When a robot joint overruns its range, an iron lug swings against this part before it meets the solid stop. Sizes are from the M8 thread in the arm's milled seat.

- Behind it, 23 away, stands an iron wall 18 high that takes the push.
- On the lug's side the seat drops by a 10 mm step, 13 from the thread. The step's face is the solid stop.
- The lug arrives square, on a face about 44 long, and must touch this part 10 mm before the stop.
- An M8 socket screw with a 16 mm washer and a 12 × 8 steel sleeve is available. No metal may stand above the part.
- Gear oil and oil mist reach it.
- 6,000 a year.

The lug should meet something soft for 10 mm and then iron, so the block spans from the wall to 10 mm beyond the stop: 23 + 13 + 10 = 46 mm. It is 52 mm long, a little more than the lug's face, and 18 high like the wall. Full squeeze is 10 of 46 mm, about a fifth, on both sides of the screw. The screw's sleeve can't move, so straight in front of it 23 - 6 = 17 mm of rubber is squeezed to 7, by about 59%. It can swell upward and sideways there, but that is where it will tear first: look there after each hard overrun.

The rubber is NBR because of the oil, pressed from a weighed charge in a simple mould. The sides taper by 2° and the top edges are rounded by 2 mm so that it leaves the mould easily.

The wall takes the push except in the middle, where the sleeve and the screw's head stand in the way. Even at 10 N/mm² on 12 × 18 mm they get only 2.2 kN, and an M8 of class 8.8 shears at about 17 kN, so the screw also keeps the block in place. Its hole grips the 12 mm sleeve lightly. The ledge under the washer is 9 mm thick against the sleeve's 8, so the rubber is nipped by 1 mm and no more, however hard the screw is turned. The screw's head ends just below the top.

The model, in CadQuery:

```python
"""Damper."""

import cadquery as cq

DAMPER = (52, 46, 18)

DAMPER_SEAT, DAMPER_SLEEVE = 9, (8.4, 12, 8)  # the screw clamps the sleeve, which keeps the rubber in its place

length, width, height = DAMPER
bore = (
    cq.Workplane("XZ")
    .polyline([
        (0, 0),
        (DAMPER_SLEEVE[1] / 2 - 0.4, 0),
        (DAMPER_SLEEVE[1] / 2 - 0.1, DAMPER_SEAT),
        (9, DAMPER_SEAT),
        (9.5, height),
        (0, height),
    ])
    .close()
    .revolve(360, (0, 0, 0), (0, 1, 0))
)
damper = (
    cq.Workplane("XY")
    .placeSketch(cq.Sketch().rect(length, width).vertices().fillet(6))
    .extrude(height, taper=2)
    .faces(">Z")
    .edges()
    .fillet(2)
    .cut(bore)
)

result = damper
```
